Please design the pin on which a spraying drone's rotor arm folds; 4,000 a year.

It stands upright in a plastic fork. From the seat under its head downward, it passes 2.5 mm of upper cheek, a 37 mm gap and 4.5 mm of lower cheek, 44 mm in all. All bores, including that of the arm's lug in the gap, are 5 mm. The head's recess is 7.4 mm wide and 2 mm deep, and nothing may stand out of it. An M4 lock nut, 5 mm high, goes on below.

Lug and washers have 0.6 mm of end play in the gap. The arm must still fold by hand after the nut is tight.

A separate lock carries the flight loads. Unlocked, the arm's weight, about 0.8 kg near its far end, pushes the pin sideways with some 80 N at each cheek. The pin is wetted with crop chemicals and rinsed daily.

The load is small: 80 N on a 4.94 mm shank is 4 MPa in shear. Fit, corrosion and a free hinge decide the shape. Stainless 303 resists rinsing and turns well, and the pin comes complete from bar apart from its slot.

The shank is 4.94 mm for 0.06 mm of play in the 5 mm bores. It is 43.5 mm long, 0.5 mm short of the fork's lower face. The nut therefore bears on the fork and holds the pin without rattle, but meets the shoulder before it can squeeze out the hinge's 0.6 mm of play.

The M4 tail is 7 mm long and passes through the whole nut. A 1.5 mm relief, 3 mm in diameter, lets the thread run out before the shoulder. The head is 7 x 1.8 mm and stays below the surface. A 1 mm slot holds the pin while the lock nut is turned.

CAD program (build123d, mm):

```python
"""Hinge pin. A slotted shoulder pin with an M4 tail; the origin is under its head."""

from build123d import *

PIN_D, PIN_PLAY, PIN_HEAD_D, PIN_HEAD_H, PIN_SHANK, PIN_TAIL = 5, 0.06, 7, 1.8, 43.5, 7
PIN_RELIEF, PIN_SLOT = (3, 1.5), (1, 0.8)
HANGING = (Align.CENTER, Align.CENTER, Align.MAX)


def outline(points, plane=Plane.XY, radius=0):
    """A closed polygon on a plane, with its corners rounded if a radius is given."""
    with BuildSketch(plane) as sketch:
        with BuildLine():
            Polyline(*points, close=True)
        make_face()
        if radius:
            fillet(sketch.vertices(), radius)
    return sketch.sketch


def pin_profile():
    """(radius, z) from the tail's end to the head's top."""
    r, head, end = (PIN_D - PIN_PLAY) / 2, PIN_HEAD_D / 2, -PIN_SHANK - PIN_TAIL
    return [(1.5, end), (2, end + 0.5), (2, -PIN_SHANK), (r - 0.3, -PIN_SHANK), (r, 0.3 - PIN_SHANK), (r, 0), (head, 0), (head, PIN_HEAD_H)]


with BuildPart() as pin:
    revolve(outline([(0, -PIN_SHANK - PIN_TAIL), *pin_profile(), (0, PIN_HEAD_H)], Plane.XZ), Axis.Z)
    with BuildSketch(Plane.XY.offset(-PIN_SHANK)):
        Circle(PIN_D)
        Circle(PIN_RELIEF[0] / 2, mode=Mode.SUBTRACT)
    extrude(amount=-PIN_RELIEF[1], mode=Mode.SUBTRACT)
    with Locations((0, 0, PIN_HEAD_H)):
        Box(2 * PIN_HEAD_D, *PIN_SLOT, align=HANGING, mode=Mode.SUBTRACT)

result = pin.part
```
